A lifting actuator hangs beside a robot's frame, and this piece holds its upper lug away from the side rail. Take the rail's outer face as zero.

The rail is steel tube, 40 high. The lug is an 8 mm steel plate, upright and parallel to the rail, with its inner face at 71 and its middle at 75. It covers the end of your piece. The actuator's pin is 43 ahead of your piece's centre line and nearly level with it. The actuator pushes up with at most 3,500 N.

A sheet-metal deck lies on the rail, so nothing may stand above the rail's top. The skirt is at 143. Rail and lug are still bare steel when your piece goes in. The area is damp. One per robot, 100 a year.

The push acts both outside the rail and ahead of the centre line, so the piece must resist bending and twist together. A closed tube does both. I use 40 × 40 × 2 in S235, sawn to 71; its top is level with the rail's.

- Bending at the rail: 3,500 × 0.075 = 262 N m, over 3,470 mm³, gives 76 MPa.
- Twist: 3,500 × 0.043 = 150 N m, which gives a shear stress of about 26 MPa in the walls.
- Together they make about 88 MPa, well under the steel's yield of 235.

A flat bracket of the same weight would bend acceptably but twist far more.

With rail and lug welded on, the tube is sealed. A 3.4 hole halfway along the underside lets the hot air out during welding, and being underneath it also drains.

The model, in CadQuery:

```python
"""Outrigger."""

import cadquery as cq

TUBE = 40
RAIL_WALL = 2
RAIL_X = 210
VENT_D = 3.4
CASTOR_X = 305
RIB_T = 8
OUTRIGGER_L = CASTOR_X - RIB_T / 2 - RAIL_X - TUBE / 2


def square_tube(size, wall, length):
    bore = (
        cq.Workplane("YZ")
        .rect(size - 2 * wall, size - 2 * wall)
        .extrude(length)
        .edges("|X")
        .fillet(wall)
    )
    return (
        cq.Workplane("YZ")
        .rect(size, size)
        .extrude(length)
        .edges("|X")
        .fillet(2 * wall)
        .cut(bore)
    )


vent = (
    cq.Workplane("XY", origin=(OUTRIGGER_L / 2, 0, -TUBE / 2))
    .circle(VENT_D / 2)
    .extrude(RAIL_WALL)
)
tube = square_tube(TUBE, RAIL_WALL, OUTRIGGER_L).cut(vent)

result = tube
```
